Needed: 2,000 screws a year, two for each shaker module. Each one draws a locking shoe out against the wall of a deck slot. The user turns it from outside with a T10 driver, and it must never fall out, even when backed off against a stuck shoe.

All distances run inward from the seat under the screw's head.

- Housing wall: 2.5 mm of aluminium with a 3.2 mm hole. Outside the seat is a recess 6.4 mm across and 2 mm deep.
- Shoe: an M3 thread, pitch 0.5 mm, 5 mm long. It lies from 6.9 to 11.9 mm when retracted and from 4.9 to 9.9 mm when fully out. It cannot turn. It presses on the slot's wall about 9 mm below the screw's axis, and its heel, 30 mm behind that face, bears up against the housing to limit the tilt.

Tightening takes up to 300 N mm, which gives about 500 N of pull. The head is exposed to small spills and wiping, with water, ethanol and bleach.

No plain screw stays captive here, so this one is turned from 42CrMo4 alloy steel with a groove for a DIN 6799 clip behind the wall. It is blackened, which protects little against bleach: wiped with it, the head and socket will rust, so the steel as drawn misses the need. It must change to 17-4PH stainless steel, aged to H1025, which is as strong; the shape stays. The shoe is of 17-4PH too, so the thread needs anti-seize paste against galling. How the stainless screw lasts under wiping is to be tested.

- The groove starts 2.8 mm from the seat, 0.3 mm past the wall, so the clip does not brake the screw. When the screw is backed off, the clip bears on the wall and the shoe is pushed in.
- A plain land of 1 mm backs the clip. The thread starts at 4.5 mm, just before the shoe's nearest position at 4.9 mm.
- The shank is 13 mm long, so the shoe's full 5 mm of thread is engaged over the whole stroke.
- The groove's 2.3 mm core is the weakest section: 500 N / 4.15 mm² = 120 MPa of pull, plus the twist from tightening and some bending from the shoe.
- The head is 6 mm across and 2.2 mm high. That holds a T10 socket 1.2 mm deep and leaves the head 0.2 mm proud of the wall.

The model, in CadQuery:

```python
"""Anchor screw."""

from math import cos, radians, sin
import cadquery as cq

LOW_WALL = 4.5
HEAD_D = 6
HEAD_H = 2.2
HEAD_SUNK = 2
SHANK_L = 13
GROOVE_D, GROOVE_W, GROOVE_AT = 2.3, 0.7, LOW_WALL - HEAD_SUNK + 0.3  # for a DIN 6799 clip


def polar(r, angle):
    return r * cos(radians(angle)), r * sin(radians(angle))


def t10_socket():
    return [polar(1.4 if k % 4 < 2 else 1.08, 60 * (k // 4) + (-7, 7, 22, 38)[k % 4]) for k in range(24)]


groove = (
    cq.Workplane("XY", origin=(0, 0, -GROOVE_AT))
    .circle(HEAD_D / 2)
    .circle(GROOVE_D / 2)
    .extrude(-GROOVE_W)
)

screw = (
    cq.Workplane("XY")
    .circle(HEAD_D / 2)
    .extrude(HEAD_H)
    .union(cq.Workplane("XY").circle(3 / 2).extrude(-SHANK_L))
    .faces("<Z")
    .edges()
    .chamfer(0.35)
    .faces(">Z")
    .edges()
    .chamfer(0.3)
    .cut(groove)
)

screw = screw.faces(">Z").workplane(origin=(0, 0, HEAD_H)).hole(2.1, HEAD_H - 0.8)
screw = screw.cut(
    cq.Workplane("XY", origin=(0, 0, HEAD_H)).polyline(t10_socket()).close().extrude(-1.2)
)

result = screw
```
